This gear wheel is the second in a small servo's train. It turns round a fixed plastic post that stands in its way. Heights are in mm from the foot of the post.
- Post: 7.4 across, 4.3 high, on the wheel's axis.
- Driving pinion: hardened steel, 12 teeth, module 0.3, shift +0.35, 9.15 from the axis. Its teeth are free from 1.0 to 2.5. Another wheel lies under this one, with its top at 1.0.
- Driven pinion: on the wheel's own axis, above the post. It has a serrated spigot, 3.58 across, from 4.3 up to a shoulder at 5.9.
- A larger pinion, 6.24 across, turns 9.15 away, from 2.7 upward.
- Torque 97 mN m at stall, 825 rpm, greased.
- Yearly need: 500,000.

The teeth are needed low down, beside the post, but the only place to hold the wheel is above it. So it becomes a cup turned upside down: a toothed rim at the bottom, a drum over the post, and a web on top.

The bore of 8.0 mm clears the post by 0.3 mm. The drum is 10.0 mm outside, a 1.0 mm wall, and stays 1 mm away from the neighbouring pinion. The web is 1.1 mm thick and its 3.5 mm hole takes the spigot 0.08 mm tight, up to the shoulder.

The rim has 49 teeth, since 61 fill the centre distance at module 0.3. Its face is 1.0 mm, from 1.4 to 2.4. The tooth force is 2 x 0.097 / 0.0147 = 13 N, about 140 MPa at the roots, well inside what brass takes. Brass also runs well on the hardened pinion. The cup is turned from bar and then hobbed.

CAD program (FreeCAD, mm):

```python
"""Drum wheel. z = 0 is the underside of its toothed rim, 1.4 above the foot of the post."""

import math
import FreeCAD as App
import Part
from FreeCAD import Vector

LEAD_IN = 0.3
PRESSURE_ANGLE, BACKLASH = 20, 0.02
BRASS_WHEEL = (0.3, 49, -0.35)
BREAK = 0.15
SMALL_SEAT_D = 3.5
DRUM_Z, DRUM_T, DRUM_D, DRUM_TOP = 1.4, 1.0, 10.0, 5.9
DRUM_BORE, DRUM_WEB = 8.0, 1.1


def polar(radius, angle):
    return Vector(radius * math.cos(angle), radius * math.sin(angle), 0)


def tip_d(gear):
    module, teeth, shift = gear
    return module * (teeth + 2 + 2 * shift)


def root_d(gear):
    module, teeth, shift = gear
    return module * (teeth - 2.5 + 2 * shift)


def root_curve(start, middle, end):
    """The root's fillet: a cubic spline through three evenly spaced points, with set end tangents."""
    third = (middle - start).Length / 3
    a = start + Vector(-1, 0.15, 0) * (1.4 * third)
    c = end - Vector(1, 0.15, 0) * (1.4 * third)
    b = (middle * 4 - a - c) * 0.5
    curve = Part.BSplineCurve()
    curve.buildFromPolesMultsKnots([start, a, b, c, end], [4, 1, 4], [0, 1, 2], False, 3)
    return curve.toShape()


def tooth_gaps(gear):
    """What the hob takes from a blank: a ring with the gaps between involute teeth, the first tooth on +x."""
    module, teeth, shift = gear
    alpha, pitch = math.radians(PRESSURE_ANGLE), 2 * math.pi / teeth
    base, root, rim = module * teeth / 2 * math.cos(alpha), root_d(gear) / 2, tip_d(gear) / 2 + 0.02
    involute = lambda a: math.tan(a) - a
    half_gap = lambda r: (math.pi / 2 - 2 * shift * math.tan(alpha) + BACKLASH / module) / teeth - involute(alpha) + involute(math.acos(min(base / r, 1)))
    foot = root + 0.35 * module  # where the flank runs into the root's fillet
    radii = [foot + (rim - foot) * f for f in (0, 0.15, 0.35, 0.65, 1)]
    flanks = []
    for side in (-1, 1):
        flank = Part.BSplineCurve()
        flank.interpolate([polar(r, side * half_gap(r)) for r in radii])
        flanks.append(flank.toShape())
    gap = [
        Part.LineSegment(polar(rim, half_gap(rim) - pitch), polar(rim, -half_gap(rim))).toShape(),
        flanks[0],
        root_curve(polar(foot, -half_gap(foot)), Vector(root, 0, 0), polar(foot, half_gap(foot))),
        flanks[1],
    ]
    edges = [edge.rotated(Vector(), Vector(0, 0, 1), (k + 0.5) * 360 / teeth) for k in range(teeth) for edge in gap]
    return Part.makeFace([Part.Wire(Part.makeCircle(rim + 1)), Part.Wire(edges)], "Part::FaceMakerBullseye")


def half_section(points):
    """The half section of a round piece, from (diameter, z) corners."""
    corners = [Vector(d / 2, 0, z) for d, z in points]
    return Part.Face(Part.makePolygon(corners + corners[:1]))


def rim(gear, low, high):
    """The corners of a gear blank's rim, upward, with both edges broken."""
    d = tip_d(gear)
    return [(d - 2 * BREAK, low), (d, low + BREAK), (d, high - BREAK), (d - 2 * BREAK, high)]


top, web = DRUM_TOP - DRUM_Z, DRUM_TOP - DRUM_Z - DRUM_WEB
section = half_section([
    (DRUM_BORE, 0), *rim(BRASS_WHEEL, 0, DRUM_T), (DRUM_D, DRUM_T), (DRUM_D, top - LEAD_IN), (DRUM_D - 2 * LEAD_IN, top),
    (SMALL_SEAT_D + 2 * BREAK, top), (SMALL_SEAT_D, top - BREAK), (SMALL_SEAT_D, web), (DRUM_BORE, web)])
# turned by half a pitch, so that the seam of the rim falls in a tooth gap
section.rotate(Vector(), Vector(0, 0, 1), 180 / BRASS_WHEEL[1])
wheel = section.revolve(Vector(), Vector(0, 0, 1), 360)
wheel = wheel.cut(tooth_gaps(BRASS_WHEEL).extrude(Vector(0, 0, DRUM_T)))

result = wheel
Part.show(result)
```
